- Closes the left half of a dispensing machine's base and opens for service. 300 a year.
- Datum: the machine's centre line, the front panel's rear face, and the plane on which the lid rests.
- It rests on three cross members, 30 wide, centred 15, 259 and 488 from the front, and on a ledge 230 to 240 from the centre line. A lip bounds the ledge at 240.
- Inner side: a deck strip ends at 42.5. The guide body above it reaches out to 48, with its underside 2 above the datum plane.
- Rear panel: inner face at 538, 2 thick. Two M4 screws come through it at 125 and 200 from the centre line, 8 below the datum plane. A notch from 214 to 240.5 is open at the top.
- It must come off without moving the guide body.
- Load: a resting hand. Dry indoor room.

Only 2 mm is free under the guide body, so the lid is 1.5 mm DC01 sheet. Its inner edge lies at 43 and tucks 5 mm under the body, which holds that side without screws.

At the rear one flange, 113 wide and 17 deep, is bent down against the panel. Its two 5.4 mm holes take self-clinching M4 nuts, so the fitter needs no hand inside. The other edges stay flat, and laser cutting with a single bend needs no tool of its own.

The outer edge ends at 239.5, 0.5 short of the lip. At that corner a tab 24.5 wide runs through the notch and stands 15 out behind the panel. A finger lifts it, the lid tilts, and it slides out from under the body.

CAD program (CadQuery, mm):

```python
"""Left lid."""

import math

import cadquery as cq

CLINCH_HOLE = {3: 4.2, 4: 5.4, 5: 6.4}
BASE_W = 500
BASE_L = 538
BASE_H = 100
HALF = BASE_W / 2
DECK_T = 2
LID_T = 1.5
REAR_T = 2
SHEET_GAP = 0.5
LID_X, LID_SCREWS = 43, [(125, 90), (200, 90)]  # the lids' inner edges tuck under the Y body
SIDE_LIP = 10
LID_TAB_X, LID_TAB_L = (215, HALF - SIDE_LIP - SHEET_GAP), 15  # a finger lifts a lid by its tab behind the rear panel


def flange(first, last, y, top, height, t):
    """A square bend of inner radius t and its leg, down from a sheet's top at y."""
    middle, diagonal = top - 2 * t, math.sqrt(0.5)
    return (
        cq.Workplane("YZ", origin=(first, 0, 0))
        .moveTo(y, top)
        .threePointArc((y + 2 * t * diagonal, middle + 2 * t * diagonal), (y + 2 * t, middle))
        .lineTo(y + 2 * t, top - height)
        .lineTo(y + t, top - height)
        .lineTo(y + t, middle)
        .threePointArc((y + t * diagonal, middle + t * diagonal), (y, middle + t))
        .close()
        .extrude(last - first)
    )


def make_right_lid():
    bend, (first, last) = BASE_L - 2 * LID_T, (100, LID_TAB_X[0] - 2)
    (tab, edge), end = LID_TAB_X, BASE_L + REAR_T + LID_TAB_L
    lid = (
        cq.Workplane("XY")
        .polyline([
            (LID_X, SHEET_GAP),
            (edge, SHEET_GAP),
            (edge, end),
            (tab, end),
            (tab, BASE_L - SHEET_GAP),
            (LID_X, BASE_L - SHEET_GAP),
        ])
        .close()
        .extrude(LID_T)
        .edges("|Z and >Y")
        .fillet(4)
    )
    relief = (
        cq.Workplane("XY", origin=(first - 2, bend, 0))
        .box(last - first + 4, BASE_L - bend, LID_T, centered=False)
    )
    screws = (
        cq.Workplane("XZ", origin=(0, BASE_L, DECK_T - BASE_H))
        .pushPoints(LID_SCREWS)
        .circle(CLINCH_HOLE[4] / 2)
        .extrude(LID_T)
    )
    return lid.cut(relief).union(flange(first, last, bend, LID_T, 17, LID_T)).cut(screws)


result = make_right_lid().mirror("YZ")
```
